At the lower left corner of a monorail carriage, one block must hold a guide roller above it and a detachable keeper below it; 60 are needed a year. Take the middle of the block's lower edge against the front plate as datum, x to the right, y away from the plate, z up, in mm. The plate brings 3/8-16 screws, reaching 12.7 past it, at x 18.5, z 25.5 and x -18.5, z 13. The roller, 31.75 across and 20.6 wide, turns on an upright axis at x 0, y 19.05, with its lower face at z 38.1; its axle is a 3/8 shoulder screw, 25.4 long, with 12.7 of 5/16-18 thread. The keeper bears on the underside with two 1/4-20 screws at x ±11, y 24.8, reaching in 12.1. The rail, at y 34.9, presses the roller toward the plate with 720 N.

Three sets of threads enter this block from three sides and must not meet. I make it from 6061 bar, 57.15 x 31.75 x 38.1 mm, milled and anodised.

The plate screws have 15.5 mm of thread and their drilled holes end 18.7 mm in. The keeper's threads rise from below at y 24.8, beyond those ends. The axle's thread comes down from the top and stops at 20 mm, enough for the 17.5 mm that the screw reaches.

The roller's push acts 10.3 mm above the block's top edge: 720 N x 10.3 mm = 7.4 N m, which the two plate screws hold at 12.6 and 25.1 mm below that edge with under 0.3 kN each. A counterbore of 9.525 x 5.2 mm supports the axle's shoulder. The block ends 3.2 mm short of the rail.

The part in OpenSCAD (millimetres):

```openscad
// Left clamp block.

$fn = 96;

IN = 25.4;
SIDES = [-1, 1];
// Threads: diameter, pitch, core diameter
UNC_1_4 = [IN / 4, IN / 20, 5.1];
UNC_5_16 = [5 / 16 * IN, IN / 18, 6.5];
UNC_3_8 = [3 / 8 * IN, IN / 16, 8];
PLATE_T = IN / 2;
BLOCK_L = 2.25 * IN;
BLOCK_H = 1.25 * IN;
BLOCK_PITCH = 37;
AXLE_H = 0.75 * IN;
CLAMP_H = 1.5 * IN;
CLAMP_HOLE_Z = [25.5, 13];
KEEPER_SCREW_X = 11;
KEEPER_SCREW_Y = 37.5;
ROLLER_BORE = 3 / 8 * IN;
AXLE_SEAT = 5.2;
SCREW_DEPTH = 15.5;
AXLE_DEPTH = 20;
eps = 0.01;

// Blind hole, down from z = 0
module hole(d, depth) {
    translate([0, 0, -depth])
        cylinder(d = d, h = depth + eps);
}

// Blind tapped hole, down from z = 0
module tapped(thread, depth) {
    hole(thread[0], depth);
    hole(thread[2], depth + 2 * thread[1]); // room under the tap
}

side = -1;

difference() {
    translate([-BLOCK_L / 2, 0, 0])
        cube([BLOCK_L, BLOCK_H, CLAMP_H]);

    // Clamp screws, in the front
    for (i = [0, 1])
        translate([side * SIDES[i] * BLOCK_PITCH / 2, 0, CLAMP_HOLE_Z[i]])
            rotate([90, 0, 0])
                tapped(UNC_3_8, SCREW_DEPTH);

    // Axle, in the top, with a seat at its mouth
    translate([0, AXLE_H, CLAMP_H]) {
        tapped(UNC_5_16, AXLE_DEPTH);
        hole(ROLLER_BORE, AXLE_SEAT);
    }

    // Keeper screws, in the underside
    for (s = SIDES)
        translate([s * KEEPER_SCREW_X, KEEPER_SCREW_Y - PLATE_T, 0])
            rotate([180, 0, 0])
                tapped(UNC_1_4, SCREW_DEPTH);
}
```
